Please design the front rail of the machine's frame, 48 a year. One size serves two heights and two bays.

Each rail fits between two 60 mm square steel legs at 800 mm centres. The upper rail's top is level with the underside of the table and may carry 1.4 kN of it at mid-span. One upper rail also holds three arms, each 40 mm wide and 30 mm high, on its front face. They carry a 25 kg gantry, centred 160 mm in front of the rail's axis, which twists the rail with 40 N m. The gantry's top is 600 mm above the rail and should lean by less than 1 mm. A 50 × 50 × 6 mm gusset stands at each end of the lower rails.

Twist decides the section. With 40 N m at mid-length, each half carries 20 N m over 370 mm. A 50 × 50 × 4 mm angle would turn by about 0.045 rad, which moves the gantry's top by 27 mm. A closed tube of the same size turns by 0.00023 rad, or 0.14 mm up there.

So the rail is 50 × 50 × 4 mm S235 square tube. The 1.4 kN at mid-span makes 259 N m if the ends are taken as free. With a section modulus near 9,500 mm³ that is 27 MPa.

The 8 mm corners leave a 34 mm flat on the front, enough for the 30 mm arms to be welded on. Length is 800 − 60 = 740 mm, sawn square at both ends and welded to the legs. The rail has no holes.

CAD program (OpenSCAD, mm):

```openscad
// Long rail.

$fn = 96;

LEG = 60;
RAIL = 50;
RAIL_WALL = 4;
RAIL_R = 8;
LEG_X = [-800, 0, 800];
LONG_RAIL_L = LEG_X[2] - LEG;

eps = 0.01;

module rounded_rectangle(width, height, radius) {
    offset(r = radius)
        square([width - 2 * radius, height - 2 * radius], center = true);
}

module tube(width, height, wall, radius, length) {
    difference() {
        linear_extrude(length)
            rounded_rectangle(width, height, radius);
        translate([0, 0, -eps])
            linear_extrude(length + 2 * eps)
                rounded_rectangle(width - 2 * wall, height - 2 * wall, radius - wall);
    }
}

translate([-LONG_RAIL_L / 2, 0, 0])
    rotate([90, 0, 90])
        tube(RAIL, RAIL, RAIL_WALL, RAIL_R, LONG_RAIL_L);
```
